The root half of a prosthetic thumb's skin: it encloses the thumb's drive, carries the tip half and ends the closing movement. Datum is the thumb's hinge; x runs along the thumb, y toward its back.

- Drive inside: a 10 mm motor on y = 12 up to x = 35, and a keel 11 mm wide up to x = 26, with an M2 thread entered from below at x = 17.3. The keel's underside climbs at 12° from y = -3.5 at x = 7.5, and the thread stands square to it. The motor's two leads run back over the keel.
- The tip half is a shell with a 1.8 mm wall that starts near x = 35, where the thumb is 24 × 26.5 mm. Its tip, at x = 84.5, is loaded with 16 N. A rubber pad is let into its front from x = 49.
- Closed stop: a floor at y = -9.5, solid from x = 11.5 to 17, in a fork 14.6 mm wide. Drive torque 1.35 N m.
- A soft gaiter ends in an inward web 1.2 mm thick near x = 25, to be held all round.
- 200 a year.

A free-form skin with a fitted cavity, a stop and an undercut groove would need a mould with several slides. At 200 a year that does not pay, so the sleeve is sintered from PA12 powder.

The cavity follows motor and keel with 0.25 mm of play at the far end, which widens to some 0.5 mm at the root, and one M2 screw pulls the sleeve onto the keel. Past the seam a spigot runs 12 mm into the tip half, set 2.2 mm inside the skin: the shell's wall plus a gap of 0.4 mm. Both halves are sintered, and each face may stray by some 0.15 mm, so a gap of 0.12 mm, enough for adhesive alone, could leave the spigot 0.18 mm a side too tight. At 0.4 mm the closest fit still has 0.1 mm for adhesive and the loosest 0.7 mm, which a two-part epoxy paste fills. So loose a spigot doesn't centre the tip half: the two skins are lined up at the seam while the paste sets, before the screws go in. The tip's 16 N makes 0.8 N m at the seam, which the spigot takes as a couple along its length. Pilot holes for two small screws back up the bond; a 1.3 mm drill, put in through the shell's holes, first clears them of set paste.

A heel, 9 mm wide, meets the fork's floor over some 30 mm². The stalled drive presses it there with about 100 N, or 3 MPa, which nylon bears.

The gaiter's web sits in a groove 0.9 mm deep and 1.32 mm wide.

The model, in CadQuery:

```python
"""Thumb sleeve."""

import math
import cadquery as cq


def polar(radius, degrees, about=(0, 0)):
    return about[0] + radius * math.cos(math.radians(degrees)), about[1] + radius * math.sin(math.radians(degrees))


THUMB_AT = (24, 34)  # the thumb's hinge, in the frame in which the gaiter is drawn
THUMB_LIFT = 30
SEAM_WIDE = 0.6
SEAM_DEEP = 0.2
THUMB = [  # y toward its back, z across
    (7.5, -7, 18.5, -9.5, 9.5, 2.6), (16, -5.5, 19.5, -11, 10.5, 2.6), (26, -4, 21, -13.5, 11, 2.2), (35, -2.5, 21.5, -15.5, 11, 2.2),
    (47, -2.5, 19.5, -14, 11.5, 2.2), (58, -3.5, 16.5, -12, 12, 2.2), (64, -4.5, 13.5, -10.5, 12.5, 2.3), (72, -6, 10.5, -8.5, 13, 2.3),
    (84.5, -8.3, 6.3, -6.3, 13, 2.3)]
THUMB_DOME = 10
THUMB_SEAM = ((35, 10, -2.7), (0.96, 0.2, -0.2))  # a point and the normal
GAITER_END = ((32, 65), (56, 44.5), 18)  # the last ring in the gaiter's own frame: wrist-side point, finger-side point, lean across
GAITER_PLAY = 0.06
CUFF_FROM = 2
CUFF_THICK = 1.2
CUFF_DEEP = 0.9
THUMB_PAD_SEAT, THUMB_PAD_ROLL = [(47.5, -20), (50, 4.6, 3), (83.8, -1, 5), (84.8, 12), (90, 12), (90, -20)], 18  # the pad faces the fingers, and wraps the tip
THUMB_WALL, THUMB_SPIGOT, GLUE_GAP = 1.8, 12, 0.4  # two sintered faces may stray 0.3 together; epoxy paste fills the rest
THUMB_SCREWS, THUMB_SCREW_SEAT, THUMB_SCREW_LONG = [((38.4, 10, 0), 40), ((43.6, 7.6, 0), 100)], 1, 5  # a point inside, and the angle from the back
THUMB_BACK_SEAM = -4.5
BEARING_ENDS = (-7, 7.6)
JOURNAL_PROUD = 0.2  # a length in the drive; here it only helps to set the motor's height
BEVEL_MOUNT = 4.2
MOTOR_D, MOTOR_LONG, MOTOR_AT, MOTOR_SEAT = 10, 40, BEARING_ENDS[1] + JOURNAL_PROUD + BEVEL_MOUNT, 5  # the gearhead's front sits that deep in an H7 bore
MOTOR_END = MOTOR_LONG - MOTOR_SEAT
HOUSING_WIDE = 11
KEEL_ROOT = (7.5, -3.5)
KEEL_END = 26
KEEL_ANGLE = 12
KEEL_SCREW, KEEL_WALL = 10, 3.2  # along the keel; shell under the screw's head
DRAFT = math.tan(math.radians(0.6))
M2_CLEAR = 2.2
M2_SINK = 4.5
HEEL_ENDS, HEEL_UNDER, HEEL_WIDE = (9, 15), -9.5, 9  # on the thumb's sleeve


def section(x, y0, y1, z0, z1, n, mid, count=12):
    """The outline across X at x: y0 to y1 wide at height mid, z0 to z1 high."""
    y, edges = (y0 + y1) / 2, []
    for high in (z1 - mid, z0 - mid):
        fine = []
        for k in range(401):
            t = k * math.pi / 400
            rise = abs(math.sin(t)) ** (2 / n) if 0 < k < 400 else 0
            reach = y1 - y if math.cos(t) > 0 else y0 - y
            fine.append(cq.Vector(x, y + reach * abs(math.cos(t)) ** (2 / n), mid + high * rise))
        run = [0]
        for a, b in zip(fine, fine[1:]):
            run.append(run[-1] + (b - a).Length)
        points = [fine[0]]
        for k in range(1, count):
            s = run[-1] * k / count
            i = sum(r <= s for r in run) - 1
            points.append(fine[i] + (fine[i + 1] - fine[i]) * ((s - run[i]) / (run[i + 1] - run[i])))
        points.append(fine[-1])
        ways = [cq.Vector(0, 0, way * high).normalized() * (run[-1] / count) for way in (1, -1)]
        edges.append(cq.Edge.makeSpline(points, tangents=ways, parameters=list(range(count + 1)), scale=False))
    return cq.Wire.assembleEdges(edges)


def domed(rows, depth):
    """The same rows, closed by a dome over the last depth."""
    fine, end = even(rows, 400), rows[-1][0]
    out = [r for r in fine[::20] if r[0] < end - depth - 1]
    for angle in range(0, 85, 7):
        f, along = polar(1, angle)
        x = end - depth * (1 - along)
        _, y0, y1, z0, z1, n, mid = min(fine, key=lambda r: abs(r[0] - x))
        y = (y0 + y1) / 2
        out.append((x, y + (y0 - y) * f, y + (y1 - y) * f, mid + (z0 - mid) * f, mid + (z1 - mid) * f, n, mid))
    return out


def blend(rows, steps, count):
    """Rows at even steps, on curves that pass through the given ones without overshooting them."""
    rates = [[(v - u) / h for u, v in zip(a, b)] for a, b, h in zip(rows, rows[1:], steps)]
    slopes = [rates[0], *([2 * p * q / (p + q) if p * q > 0 else 0 for p, q in zip(a, b)] for a, b in zip(rates, rates[1:])), rates[-1]]
    out = []
    for i in range(count):
        s, k = i * sum(steps) / (count - 1), 0
        while k < len(steps) - 1 and s > steps[k]:
            s, k = s - steps[k], k + 1
        t, h = s / steps[k], steps[k]
        out.append([(1 + 2 * t) * (1 - t) ** 2 * a + t * (1 - t) ** 2 * h * p + t * t * (3 - 2 * t) * b + t * t * (t - 1) * h * q
                    for a, b, p, q in zip(rows[k], rows[k + 1], slopes[k], slopes[k + 1])])
    return out


def even(rows, count):
    steps = [math.hypot(b[0] - a[0], max(abs(v - u) for u, v in zip(a[1:5], b[1:5]))) for a, b in zip(rows, rows[1:])]
    return blend(rows, steps, count)


def thumb_body(wall=0.0):
    """A smooth solid along X through the thumb's rows. With wall: the room inside, which runs 1 past the open end."""
    rows = THUMB
    if wall:
        near = lambda k: (THUMB[max(k - 1, 0)], THUMB[min(k + 1, len(THUMB) - 1)])
        slope = lambda k, i: (near(k)[1][i] - near(k)[0][i]) / (near(k)[1][0] - near(k)[0][0])
        rows = [(r[0], *(r[i] + wall * math.hypot(1, slope(k, i)) * (1 if i % 2 else -1) for i in range(1, 5)), r[5]) for k, r in enumerate(THUMB)]
        rows = [(rows[0][0] - 1, *rows[0][1:]), *rows[1:-1], (rows[-1][0] - wall, *rows[-1][1:])]
    rows = [(*r, (r[3] + r[4]) / 2) for r in rows]
    rows = even(domed(rows, THUMB_DOME - wall), 32)
    return cq.Workplane(obj=cq.Solid.makeLoft([section(*r) for r in rows]))


KEEL_SCREW_AT = cq.Vector(*polar(KEEL_SCREW, KEEL_ANGLE, KEEL_ROOT), 0)
KEEL_NORMAL = cq.Vector(*polar(1, KEEL_ANGLE + 90), 0)
KEEL_HEAD_AT = KEEL_SCREW_AT - KEEL_NORMAL * KEEL_WALL


def keel_line(x):
    return KEEL_ROOT[1] + (x - KEEL_ROOT[0]) * math.tan(math.radians(KEEL_ANGLE))


def across(x, points):
    """A section at x from the (y, z) points of its half on +z."""
    whole = points + [(y, -z) for y, z in reversed(points)]
    return cq.Wire.makePolygon([cq.Vector(x, y, z) for y, z in whole], close=True)


def drive_room(play, start=-6):
    """The room for keel, motor and leads; it widens toward the hinge"""
    tip, end, half = KEEL_END + 0.5, MOTOR_END + play, HOUSING_WIDE / 2 + play
    grow = (tip - start) * DRAFT
    room = cq.Solid.makeLoft([
        across(start, [(keel_line(start), half + grow), (0.5, half + grow), (1.5, 7.6), (9.6, 7.6), (14.4, 4)]),
        across(tip, [(keel_line(tip), half), (2.6, half), (3.3, 6.7), (9.2, 6.7), (14, 4)]),
        across(end, [(3.4, 4), (4.4, 4.6), (5.6, 5.6), (9, 5.6), (13.8, 3.8)])], True)
    motor = cq.Solid.makeCone(MOTOR_D / 2 + play + (end - start) * DRAFT, MOTOR_D / 2 + play, end - start,
                              cq.Vector(start, MOTOR_AT, 0), cq.Vector(1, 0, 0))
    return cq.Workplane(obj=room).union(cq.Workplane(obj=motor))


SEAM_PLANE = cq.Plane(THUMB_SEAM[0], (0, 1, 1), THUMB_SEAM[1])


def seam_slab(start, end):
    """All that lies between two distances from the seam's plane."""
    return cq.Workplane(SEAM_PLANE).workplane(offset=start).rect(200, 200).extrude(end - start)


def thumb_pad_side(wall):
    side = cq.Workplane("XY").workplane(offset=-20).polyline([p[:2] for p in THUMB_PAD_SEAT]).close().extrude(40)
    for x, y, radius in (p for p in THUMB_PAD_SEAT if len(p) == 3):
        side = side.edges(cq.selectors.NearestToPointSelector((x, y, 0))).fillet(radius)
    return side.translate((-wall, wall, 0)).rotate((0, 0, 0), (1, 0, 0), -THUMB_PAD_ROLL)


def thumb_screws(thumb):
    """Where the shell's two screws enter, and the way out."""
    screws = []
    for inside, angle in THUMB_SCREWS:
        inside, out = cq.Vector(*inside), cq.Vector(0, *polar(1, angle))
        line = cq.Edge.makeLine(inside, inside + out * 50).intersect(thumb.val())
        screws.append((max((v.Center() for v in line.Vertices()), key=out.dot), out))
    return screws


thumb = thumb_body()
wall = THUMB_WALL + GLUE_GAP
mouth_face = thumb_body(wall + 0.03).intersect(seam_slab(-0.2, 100)).faces("%PLANE").faces("<X").val()
mouth = cq.Workplane(obj=cq.Solid.extrudeLinear(mouth_face.outerWire(), [], cq.Vector(2 * THUMB_SPIGOT, 0, 0)))

# the shell is bonded and screwed on it
spigot = thumb_body(wall).intersect(seam_slab(-1, THUMB_SPIGOT)).intersect(mouth).cut(thumb_pad_side(wall + 0.2))

seam = (
    cq.Workplane("XY")
    .box(22, 10, SEAM_WIDE, centered=False)
    .translate((18, 15, THUMB_BACK_SEAM))
    .cut(thumb_body(SEAM_DEEP))
)

# for the gaiter's cuff
near, far, lean = GAITER_END
near, far = cq.Vector(*near, 0), cq.Vector(*far, 0)
ring = cq.Plane((near + far) * 0.5, far - near, cq.Vector(0, 0, 1).cross(far - near))
groove = (
    cq.Workplane(ring)
    .transformed(rotate=(-lean, 0, 0))
    .transformed(offset=(0, 0, -CUFF_FROM - CUFF_THICK / 2))
    .box(50, 50, CUFF_THICK + 2 * GAITER_PLAY)
    .translate((-THUMB_AT[0], -THUMB_AT[1], 0))
    .rotate((0, 0, 0), (0, 0, 1), -THUMB_LIFT)  # the thumb is drawn 30 degrees open
    .cut(thumb_body(CUFF_DEEP))
)

heel = (
    cq.Workplane("XY")
    .box(HEEL_ENDS[1] - HEEL_ENDS[0], -HEEL_UNDER, HEEL_WIDE, centered=False)
    .translate((HEEL_ENDS[0], HEEL_UNDER, -HEEL_WIDE / 2))
    .edges("|Y")
    .fillet(1)
)

# the keel's screw, with a 90 degree countersink and its way in cleared
r, top = M2_CLEAR / 2, M2_SINK / 2
keel_hole = (
    cq.Workplane(cq.Plane(KEEL_HEAD_AT, cq.Vector(0, 0, 1), cq.Vector(0, 0, 1).cross(KEEL_NORMAL)))
    .polyline([(0, -3), (top, -3), (top, 0), (r, top - r), (r, 5), (0, 5)])
    .close()
    .revolve(360, (0, 0, 0), (0, 1, 0))
)

part = (
    thumb.intersect(seam_slab(-100, 0))
    .union(spigot)
    .union(heel)
    .cut(drive_room(0.25))
    .cut(seam)
    .cut(groove)
    .cut(cq.Solid.makeCylinder(13 / 2, 16, cq.Vector(MOTOR_END + 1.6, 9, -2.3), cq.Vector(1, 0, 0)))
    .cut(keel_hole)
)
for at, out in thumb_screws(thumb):
    part = part.cut(cq.Solid.makeCylinder(1.3 / 2, THUMB_SCREW_SEAT + THUMB_SCREW_LONG + 0.8, at, out * -1))

result = part
```
